Floor and long sides of an outdoor robot's welded body; 40 a year. Datum: middle of the underside, x across, y rearward, z up, in mm.

- Outer sides at x ±177.5. Wheel-bearing blocks seat there at y ±188, z 28: spigot 33.97, M4 screws 24 before, above and behind the axis.
- Four M4 motor screws on a 35 circle round each axis, at 45° to the vertical, heads 7, are driven from outside.
- End walls, 3 thick, outer faces y ±225.
- Inner plates, 3 thick, middles at x ±138, stand on the floor from end wall to end wall and part it into three bays.
- M5 battery studs: x ±58, y ±90. M3 pillars: x −62 ±19.05, y 132 ±25.4; x 66 ±35, y 132 ±23.
- Side +x: 12 mm switch y 0, z 135; 8 mm socket y −28, z 116. Side −x: 6.35 antenna y 30, z 88; M4 stay y −140, z 110.
- Lid's underside: z 171 from y −60 to 149, then falling 20.5° forward, 39° rearward. It carries 89 N.
- Each bearing: 800 N radial. Rain gets in.

Floor and sides in one piece save two long welds, so I laser-cut a 3 mm 5052 blank and fold it twice at an inner radius of 4 mm. The alloy takes the bend and welds well.

The side walls rise to 171 mm and carry the lid there. Along both slopes they stay 2 mm below it, so the lid rests on its flat only and can't rock on a crease that is slightly off. Tabs 3 mm long on floor and sides locate the end walls.

The bearing seats are 34 mm, bored after welding, because welding would pull finished seats out of line. Each is chamfered 0.5 mm to clear the root of the block's spigot. Four 8 mm notches round it pass the motor screws' 7 mm heads. The blocks' screws get 6 mm holes for rivet nuts, countersunk so the heads lie flush under the block. Four 6 mm drains let rain out of the floor.

The model, in CadQuery:

```python
"""Tub."""

import cadquery as cq
from math import atan, cos, radians, sin, tan

WHEEL_R = 127
WHEELBASE = 376
CLEARANCE = 99
PLATE = 3
TUB_W = 355
TUB_L = 450  # over both end walls, centred between the axles
TUB_BEND = 4
TOP_H = 173
AXLE_H = WHEEL_R - CLEARANCE
SIDE_X = TUB_W / 2
END_Y = TUB_L / 2
FLOOR_TABS = [(-147, 42), (0, 52), (147, 42)]  # middle, width
SIDE_TAB = 16
DRAIN_D, DRAINS = 6, [(0, -210), (0, 210), (-157, 0), (157, 0)]  # in each bay of the floor
WALL_CHAMFER = 0.5
SHEET = 2
RISE = 64
FRONT_CREASE, REAR_CREASE = -60, 150
HINGE_GAP = 4.5  # the folded hinge lies between wall and skirt
REAR_GAP = 2  # the rear slope ends as high as the front one
SLOPE_GAP = 2  # the lid rests on its flat top only, even with its creases half a degree off
LID_FRONT = -END_Y - HINGE_GAP - SHEET
LID_REAR = END_Y + REAR_GAP + SHEET
FRONT_SLOPE = atan(RISE / (FRONT_CREASE - LID_FRONT))
REAR_SLOPE = atan(RISE / (LID_REAR - REAR_CREASE))
STAY_Y, STAY_H = -140, 110
MOTOR_PCD = 35
WALL_SEAT, SCREW_WAY = 34, 8  # in the side wall, with four notches that the motor's screws pass
BLOCK_PCD = 48
BLOCK_HOLES = [(-BLOCK_PCD / 2, 0), (0, BLOCK_PCD / 2), (BLOCK_PCD / 2, 0)]
BATTERY_X = 58
STUD_Y = 90
BAY_Y = 132
DRIVER_X = -62
DRIVER_HOLES = [(x, y) for x in (-19.05, 19.05) for y in (-25.4, 25.4)]
BOARD_X = 66
BOARD_HOLES = [(x, y) for x in (-35, 35) for y in (-23, 23)]
SWITCH_H = 135
SWITCH_HOLE = 12.7
JACK_Y, JACK_H, JACK_HOLE = -28, 116, 8.2
ANTENNA_Y, ANTENNA_H, ANTENNA_HOLE = 30, 88, 6.5  # behind the stay's sweep
M4_HOLE = 4.5
M3_CLINCH, M5_STUD = 4.2, 5
RIVET_NUT_D = 6
RIVET_NUT_HEAD = 7
SIDES = (-1, 1)
STUDS = [(sx * BATTERY_X, sy * STUD_Y) for sx in SIDES for sy in SIDES]
AXLES = [(sy * WHEELBASE / 2, AXLE_H) for sy in SIDES]
BLOCK_NUTS = [(y + u, h + v) for y, h in AXLES for u, v in BLOCK_HOLES]
MOTOR_HOLES = [(MOTOR_PCD / 2 * cos(radians(a)), MOTOR_PCD / 2 * sin(radians(a))) for a in (45, 135, 225, 315)]
STANDOFFS = [(DRIVER_X + x, BAY_Y + y) for x, y in DRIVER_HOLES] + [(BOARD_X + x, BAY_Y + y) for x, y in BOARD_HOLES]


def crease_y(inset, z):
    """Where the two slopes, moved in by inset, reach the height z."""
    return (FRONT_CREASE + (z + inset / cos(FRONT_SLOPE)) / tan(FRONT_SLOPE),
            REAR_CREASE - (z + inset / cos(REAR_SLOPE)) / tan(REAR_SLOPE))


def roof(front, rear, inset, gap=0):
    """The four corners of the lid's top line between two ends, moved in by inset, the slopes by gap more."""
    first, second = crease_y(inset + gap, -inset)
    return [(front, -inset - (first - front) * tan(FRONT_SLOPE)), (first, -inset),
            (second, -inset), (rear, -inset - (rear - second) * tan(REAR_SLOPE))]


def folded_tub():
    """Floor and side walls, before the bearing blocks' seats are opened out."""
    inside = END_Y - PLATE
    top = [(y, TOP_H + z) for y, z in roof(-inside, inside, SHEET, SLOPE_GAP)]
    outer = TUB_BEND + PLATE
    hollow = (
        cq.Workplane("XY", origin=(0, 0, PLATE))
        .box(TUB_W - 2 * PLATE, TUB_L, TOP_H, centered=(True, True, False))
        .edges("|Y and <Z").fillet(TUB_BEND)
    )
    side = (
        cq.Workplane("YZ")
        .polyline([(inside, 0), (-inside, 0), *top]).close()
        .extrude(TUB_W, both=True)
        .edges("|X and (not <Z)").fillet(TUB_BEND / 2)
    )
    tub = (
        cq.Workplane("XY")
        .box(TUB_W, 2 * inside, TOP_H, centered=(True, True, False))
        .edges("|Y and <Z").fillet(outer)
        .cut(hollow)
        .intersect(side)
    )
    for x, width in FLOOR_TABS:
        tub = tub.union(cq.Workplane("XY", origin=(x, 0, 0)).box(width, TUB_L, PLATE, centered=(True, True, False)))
    for sx in SIDES:
        tub = tub.union(cq.Workplane("XY", origin=(sx * (SIDE_X - PLATE / 2), 0, AXLE_H)).box(PLATE, TUB_L, SIDE_TAB))
    for spots, d in ((STUDS, M5_STUD), (STANDOFFS, M3_CLINCH), (DRAINS, DRAIN_D)):
        tub = tub.cut(cq.Workplane("XY").pushPoints(spots).circle(d / 2).extrude(PLATE))
    # switch and charging socket
    tub = tub.cut(cq.Workplane("YZ").center(0, SWITCH_H).circle(SWITCH_HOLE / 2).extrude(SIDE_X))
    tub = tub.cut(cq.Workplane("YZ").center(JACK_Y, JACK_H).circle(JACK_HOLE / 2).extrude(SIDE_X))
    # antenna and stay
    tub = tub.cut(cq.Workplane("YZ").center(ANTENNA_Y, ANTENNA_H).circle(ANTENNA_HOLE / 2).extrude(-SIDE_X))
    tub = tub.cut(cq.Workplane("YZ").center(STAY_Y, STAY_H).circle(M4_HOLE / 2).extrude(-SIDE_X))
    return tub


tub = folded_tub()
# seats and nuts of the bearing blocks
screw_ways = [(y + u, h + v) for y, h in AXLES for u, v in MOTOR_HOLES]
for spots, d in ((AXLES, WALL_SEAT), (screw_ways, SCREW_WAY), (BLOCK_NUTS, RIVET_NUT_D)):
    tub = tub.cut(cq.Workplane("YZ").pushPoints(spots).circle(d / 2).extrude(SIDE_X, both=True))
for spots, d, mouth in ((AXLES, WALL_SEAT, WALL_SEAT + 2 * WALL_CHAMFER), (BLOCK_NUTS, RIVET_NUT_D, RIVET_NUT_HEAD)):
    for sx in SIDES:
        for y, h in spots:
            tub = tub.cut(cq.Solid.makeCone(mouth / 2, d / 2, (mouth - d) / 2,
                                            cq.Vector(sx * SIDE_X, y, h), cq.Vector(-sx, 0, 0)))

result = tub
```
